The hub is the fixed face of a screw brake in a hand hoist. It sits on a 14 mm hexagon of the 16 mm drive shaft, 8 mm long, against a shoulder that serves as datum; a side plate lies 1 mm behind the shoulder. A ratchet 4 mm thick with a 30 mm bore must turn freely on the hub, 9 to 13 mm from the datum, between two loose friction discs, each 3 mm thick with 30 mm bore and 49.5 mm outside diameter. A clamping gear closes on the outer disc at 16 mm; it has a recess of 30.6 mm bore that ends at 20 mm, and comes 1 mm closer as the discs wear. A coil spring of 22 mm outside diameter stands round the shaft from 8 mm to the bottom of that recess. At the proof load the hub carries up to 40 N m and about 5 kN of thrust. Yearly need: 20,000.

One piece does three jobs: it gives a friction face, carries the ratchet and discs, and houses the spring. The flange is 50 mm across and 6 mm thick, which covers the disc and puts its face where the ratchet's position asks. The 29.7 mm boss runs through the whole stack and ends 18 mm from the shoulder. That leaves 2 mm to the bottom of the gear's recess, and still 1 mm when the discs are worn.

The boss is bored to 23 mm, 10 mm deep, so the spring fits inside it and adds no length. The remaining 8 mm has the hexagon, 14.15 mm across flats.

The thrust lands on only about 26 mm² of shaft shoulder, or roughly 190 MPa, so the C45 is hardened. It is forged to save turning the step from solid bar, turned from both sides, and broached.

The model, in CadQuery:

```python
"""Disc hub. z runs along the shaft toward the clamping gear; the shoulder, the brief's datum, lies at z = 22."""

import math

import cadquery as cq

HUB_Z, DISC_D, DISC_T, BOSS_D, HUB_HEX = 22, 50, 3, 30, 14
HUB_FACE, RATCHET_T = 28, 4
RATCHET_Z = HUB_FACE + DISC_T
GEAR_FACE = RATCHET_Z + RATCHET_T + DISC_T
HUB_SEAT, BOSS_Z, SPRING_ROOM = 30, GEAR_FACE + 2, 23  # the boss reaches into the change gear, and holds the spring


def hexagon(flats):
    """The corners of a hexagon, the first on +x."""
    radius = flats / 2 / math.cos(math.pi / 6)
    return [(radius * math.cos(i * math.pi / 3), radius * math.sin(i * math.pi / 3)) for i in range(6)]


SLIP = 0.15  # play of a broached or sintered hole on its seat, after hardening

HUB_PROFILE = [
    (DISC_D / 2 - 1, HUB_Z),
    (DISC_D / 2, HUB_Z + 1),
    (DISC_D / 2, HUB_FACE),
    (BOSS_D / 2 - 0.15, HUB_FACE),
    (BOSS_D / 2 - 0.15, BOSS_Z - 0.5),
    (BOSS_D / 2 - 0.6, BOSS_Z),
]

hub = (
    cq.Workplane("XZ")
    .polyline([(0, HUB_Z), *HUB_PROFILE, (0, BOSS_Z)])
    .close()
    .revolve(360, (0, 0), (0, 1))
    .faces(">Z")
    .workplane()
    .hole(SPRING_ROOM, BOSS_Z - HUB_SEAT)
)

hex_seat = (
    cq.Workplane("XY", origin=(0, 0, HUB_Z))
    .polyline(hexagon(HUB_HEX + SLIP))
    .close()
    .extrude(HUB_SEAT - HUB_Z)
)

result = hub.cut(hex_seat)
```
